A plug-in card draws up to 7.7 A at 12 V from its backplane through two of these, and either one must be able to carry it all. The backplane's housing is 9.6 mm wide, reaches from 1.1 mm below to 8.1 mm above the board's top, and has three contacts 3 mm apart for blades 4 mm high, centred 3.5 mm up. Earth has to connect at least 1.5 mm before the supply, and the blades must be safe from knocks while the card is handled; the next connector's side is 6.8 mm from the centreline, and 6,000 are needed a year.

Earth must make first and the supply last, so the three blades differ in length. The outer two are earth and end 10.5 mm behind the board's edge. The middle one carries 12 V and ends at 8.5 mm, 2 mm later.

Each blade is 0.5 × 4 mm. At the full 7.7 A that is 3.9 A/mm², within the 10 A rating of this bought type.

A PBT shroud surrounds the blades and reaches to 13.5 mm, 3 mm past the longest, which protects the tips from knocks. Its cavity is 9.8 × 9.4 mm, with 0.1 mm round the backplane's housing. Outside it is 11.8 mm wide, clear of the neighbour, with 1.2 mm chamfers along its corners. The shroud hangs below the board's top, and the 9 mm long body behind it stands on the board.

The part in OpenSCAD (millimetres):

```openscad
// Power connector. Three blades in a shroud; the outer two are earth and make first.

$fn = 96;
eps = 0.01;

blade_pitch = 3;
groove_pitch = 3.8;
chamfer = 1.2;

// Boxes are centred in x and start at the origin in y and z
module box(size) {
    translate([-size.x / 2, 0, 0])
        cube(size);
}

// Box with its four edges along y chamfered by c
module chamfered_box(size, c) {
    hull() {
        translate([0, 0, c])
            box([size.x, size.y, size.z - 2 * c]);
        box([size.x - 2 * c, size.y, size.z]);
    }
}

module housing() {
    difference() {
        union() {
            translate([0, 0.1, -2.6])
                chamfered_box([11.8, 13.4, 12.2], chamfer);
            translate([0, -9, 0])
                box([11.4, 10, 9.6]);
        }
        translate([0, 3, -1.2])
            box([9.8, 10.5 + eps, 9.4]);
    }
}

module blades() {
    for (blade = [[-blade_pitch, 10.5], [0, 8.5], [blade_pitch, 10.5]])
        translate([blade[0], 3 - eps, 1.5])
            box([0.5, blade[1] - 3 + eps, 4]);
}

difference() {
    union() {
        housing();
        blades();
    }

    // Grooves along the top and down the back
    for (x = [-groove_pitch / 2, groove_pitch / 2]) {
        translate([x, -9 - eps, 9.1])
            box([0.5, 22.5 + 2 * eps, 0.5 + eps]);
        translate([x, -9 - eps, -eps])
            box([0.5, 0.5 + eps, 9.6 + 2 * eps]);
    }

    // Pockets in the back
    for (x = [-groove_pitch, 0, groove_pitch])
        translate([x, -9 - eps, 4.5])
            box([1.6, 0.8 + eps, 1.5]);
}
```
